Design the end piece that joins a robot's upper-arm tube to its elbow housing.

The datum is the shoulder inside the housing's rim; z runs towards the tube.

- Rim: bore Ø130, 12 mm deep, outside Ø148. It has 24 countersunk M4 holes at z = 6, the first 7.5° from a Ø4 dowel. The dowel stands 5 mm out of the shoulder at radius 60.5. An O-ring of 1.5 mm cord lies in the corner.
- Tube: outside Ø152, end face at z = 26, bored to Ø145 for 52 mm. A 4 mm keyway, 1.7 mm deep and 8 mm long, starts at the end face in line with the dowel.
- A cover band sits on Ø148 from z = 0 to 26.

A flat harness 15 mm wide passes through the middle. The joint carries up to about 520 Nm of bending. The tube must not turn against the housing, since that sets two axes parallel. 600 a year.

This piece is round apart from its holes, so it is turned from thick 6061 tube and drilled in a jig.

At the housing end the spigot is Ø129.92, a slip fit. Its 2.1 mm chamfer makes the O-ring's room. The bore there is Ø112, which gives the radial M4 threads a 9 mm wall. The Ø148 collar starts at 12.3 mm, so the spigot's face seats before the collar touches the rim. The dowel's hole in that face is drilled 7 mm deep and reamed to 6 mm. The dowel stands 5 mm out; in a hole just as deep, a dowel slightly proud would hold the face off its shoulder, and a reamer does not cut full size to the bottom.

The tube end is bonded. Its spigot is Ø144.85 and 50 mm long, with 0.15 mm on the diameter for adhesive. Bending stresses the bond by 520,000 / (π × 72.5² × 50) = 0.63 MPa, little for a structural adhesive. Welding would soften the tube and pull it out of line.

Inside the collar the bore opens at 45° to Ø137, which leaves a wall of 3.9 mm. A reamed Ø4 hole, 5 mm inside the tube, takes a pin that runs in the keyway and clocks the tube to the dowel.

CAD program (CadQuery, mm):

```python
"""Elbow plug."""

import cadquery as cq

PILOT = 0.08  # play of the large pilots
TUBE_BOND = 0.15  # play of the bonded seat in the bored end of a tube, on the diameter
LEAD = 0.5  # lead-in chamfer
STEP = 2  # depth of the seat of a band or ring
COLLAR_GAP = 0.3  # between a rim and the collar of a tube end
PIN_ROOM = 1  # room at the end of the coupling's dowel

# A spigot in a rim, with a dowel in its face, an O-ring behind its chamfer and radial screws under a band
dia, spigot, bore, length = 152, 130, 112, 12
screw, count = 4, 24
pin, pin_length = 4, 10
cord = 1.5
seat = dia - 2 * STEP
chamfer = 1.4 * cord  # squeezes the O-ring by 18%
pin_at = (spigot + bore) / 4

# A turned end, bonded into a tube. Lengths count from its spigot's face.
tube_bore = 145
tube_end = 26  # to the tube's end face
bond = 50
END_WALL = 4
TUBE_PIN = (4, 6)
TUBE_PIN_AT = 5

collar = length + COLLAR_GAP
end = tube_end + bond
r_bore = bore / 2
r_spigot = (spigot - PILOT) / 2
r_seat = seat / 2
r_bond = (tube_bore - TUBE_BOND) / 2
r_inner = tube_bore / 2 - END_WALL

piece = (
    cq.Workplane("XZ")
    .polyline([
        (r_bore, LEAD),
        (r_bore + LEAD, 0),
        (r_spigot - chamfer, 0),
        (r_spigot, chamfer),
        (r_spigot, collar),
        (r_seat - LEAD, collar),
        (r_seat, collar + LEAD),
        (r_seat, tube_end),
        (r_bond, tube_end),
        (r_bond, end - 1),
        (r_bond - 1, end),
        (r_inner + LEAD, end),
        (r_inner, end - LEAD),
        (r_inner, collar + 4 + r_inner - r_bore),
        (r_bore, collar + 4),
    ])
    .close()
    .revolve(360, (0, 0, 0), (0, 1, 0))
)

# radial screws
screw_depth = (spigot - bore) / 2 + 0.5
screw_hole = cq.Solid.makeCylinder(
    screw / 2, screw_depth + 0.1, cq.Vector(-screw_depth, 0, 0), cq.Vector(1, 0, 0)
)
screw_holes = (
    cq.Workplane("XY", origin=(0, 0, length / 2))
    .polarArray(spigot / 2, 180 / count, 360, count)
    .eachpoint(lambda loc: screw_hole.moved(loc), True)
)
piece = piece.cut(screw_holes)

# the coupling's dowel: the drill goes first, 1 beyond the reamer
pin_depth = pin_length / 2 + PIN_ROOM
dowel = cq.Workplane("XY", origin=(pin_at, 0, 0))
piece = piece.cut(dowel.circle((pin - 0.2) / 2).extrude(pin_depth + 1))
piece = piece.cut(dowel.circle(pin / 2).extrude(pin_depth))

# the pin that clocks it in the tube
tube_pin_hole = (
    cq.Workplane("YZ", origin=(r_bond - END_WALL - 1, 0, tube_end + TUBE_PIN_AT))
    .circle(TUBE_PIN[0] / 2)
    .extrude(END_WALL + 1.1)
)
piece = piece.cut(tube_pin_hole)

result = piece
```
